The corner shells of a placement machine are lowered onto sheet-metal posts. This part belongs to the shell and fastens its front to the post. Sizes are in mm from the post's top edge and from the midline between its two screws.

- Post: a channel with a front 1.9 thick. Two screws come through it from outside, 50 apart and 32 below the top. Inside, at least 61 are free to each side of the midline.
- Shell: its front sheet, also 1.9 thick, lies in the same plane and begins 3 above the post.
- The shell comes down from above. After that, nobody can reach into the post.
- Load: a shell weighs up to about 25 kg (estimate). Until its other fixings are tight, this one may carry it all: 25 x 9.81 = 245 N.
- Yearly quantity: 1,200.

Nobody can hold a nut inside the post, so the thread has to come with the shell. The tie is a flat tab of steel DC01, 74 x 68, laser cut and welded to the back of the shell's front sheet before coating.

It overlaps that sheet by 21 and hangs 44 into the post. As the shell is lowered, the tab slides down behind the post's front, and two M4 screws from outside draw the two together. Because both sheets lie against the same flat face, they end up flush.

The tab is 3.04 thick, which gives M4 3.04/0.7 = 4.3 turns of thread; the 1.9 cover sheet would give 2.7. Each screw carries 245/2 = 123 N at most.

At 37 to each side of the midline, the tab enters the channel with at least 24 to spare. Its corners are rounded by 4.

A plain tab can't be screwed to the post, and would leave the shell's front loose. So this one has two M4 holes right through, 25 to each side of the midline and 12 above its lower edge. They are cut to 3.3 and tapped, and plugged while the shell is coated.

The part in CadQuery (millimetres):

```python
"""Post tie.

z points up, with the post's top edge at z = 720 (WAIST_Z). x = 0 is the midline between the screws.
y points into the post, whose outer face is at y = -1100 (POST_Y).
"""

import cadquery as cq

T = 1.9
T3 = 3.04
WAIST_Z = 720
POST_Y = -1100
TIE_SCREWS = (50, 688)
TAP_DRILL = 3.3  # for M4

bottom, top = TIE_SCREWS[1] - 12, WAIST_Z + 24

tie = (
    cq.Workplane("XZ", origin=(0, POST_Y + T, (bottom + top) / 2))
    .rect(TIE_SCREWS[0] + 24, top - bottom)
    .extrude(-T3)
    .edges("|Y")
    .fillet(4)
    .faces("<Y")
    .workplane(origin=(0, POST_Y + T, TIE_SCREWS[1]))
    .pushPoints([(-TIE_SCREWS[0] / 2, 0), (TIE_SCREWS[0] / 2, 0)])
    .hole(TAP_DRILL)  # right through, then tapped M4
)

result = tie
```
